When a loader picks up its bucket, its hitch plate has to be steered to the middle and kept there on a slope. One guide stands at each side of the hitch. Datum: the frame's flat rear face, with distances rearward, and the underside of the hitch's top lip, with distances downward.

- Inner face 571.5 mm from the bucket's centreline.
- The top lip ends over the guide. From the frame its underside runs 21 mm level, turns through an 18 mm radius and then falls at 45 degrees, ending 62 mm back and 34 mm down. The guide must support it there.
- A latch ledge ends against the guide's inner face. It reaches 78 mm rearward, about 417 to 465 mm down.
- A cross beam ends 467.6 mm down.
- Side load 3.7 kN, from the full bucket across a 15-degree slope.
- Outdoors; 800 needed yearly.

One upright plate can guide the loader and also close the ends of lip and ledge, tying the two together. I make it 9.53 mm S355, laser cut, standing edge-on to the frame.

The top edge repeats the lip's underside to 8 mm short of its end, so the lip rests on it round the bend and down the slope and can be welded there. The rear edge then slopes from 56 mm at the lip to 78 mm at the foot, which covers the ledge to within 1 mm of its end. The foot ends level with the beam's underside, so the root is 467.6 mm long.

The worst side load acts at the widest point: 3,700 N x 78 mm on a root modulus of 467.6 x 9.53² / 6 = 7,080 mm³ gives 41 MPa. If only a third of the height carried it, that would be about 120 MPa, still well inside S355. Lip and ledge brace it further.

The part in FreeCAD (millimetres):

```python
"""Side guide."""

import FreeCAD as App
import Part
from FreeCAD import Vector
from math import cos, radians, sin

T8 = 7.94
T10 = 9.53
T13 = 12.7
DEEP_TUBE = 101.6
BEAM_TOP = 197
MOUNT_TOP = 563
LIP_FLAT = 13
LIP_ANGLE = 45
LIP_LEG = 40
LIP_R = 18
LEDGE_SLOPE = 30
LEDGE_DEPTH = 74
LEDGE_ROOT = T8 + T13 * sin(radians(LEDGE_SLOPE))

reach = LEDGE_ROOT + LEDGE_DEPTH * cos(radians(LEDGE_SLOPE))
foot = BEAM_TOP - DEEP_TUBE - MOUNT_TOP


def bend(angle):
    """Offset along the lip's bend after turning down by angle."""
    a = radians(angle)
    return Vector(LIP_R * sin(a), -LIP_R * (1 - cos(a)), 0)


# The lip's underside, from the beam's face; x runs rearward.
start = Vector(T8 + LIP_FLAT, 0, 0)
middle = start + bend(LIP_ANGLE / 2)
end = start + bend(LIP_ANGLE)
leg = LIP_LEG - T8
tip = end + Vector(leg * cos(radians(LIP_ANGLE)), -leg * sin(radians(LIP_ANGLE)), 0)

outline = Part.Wire([
    Part.LineSegment(Vector(0, 0, 0), start).toShape(),
    Part.Arc(start, middle, end).toShape(),
    Part.LineSegment(end, tip).toShape(),
    Part.LineSegment(tip, Vector(reach, foot, 0)).toShape(),
    Part.LineSegment(Vector(reach, foot, 0), Vector(0, foot, 0)).toShape(),
    Part.LineSegment(Vector(0, foot, 0), Vector(0, 0, 0)).toShape(),
])
result = Part.Face(outline).extrude(Vector(0, 0, T10))
Part.show(result)
```
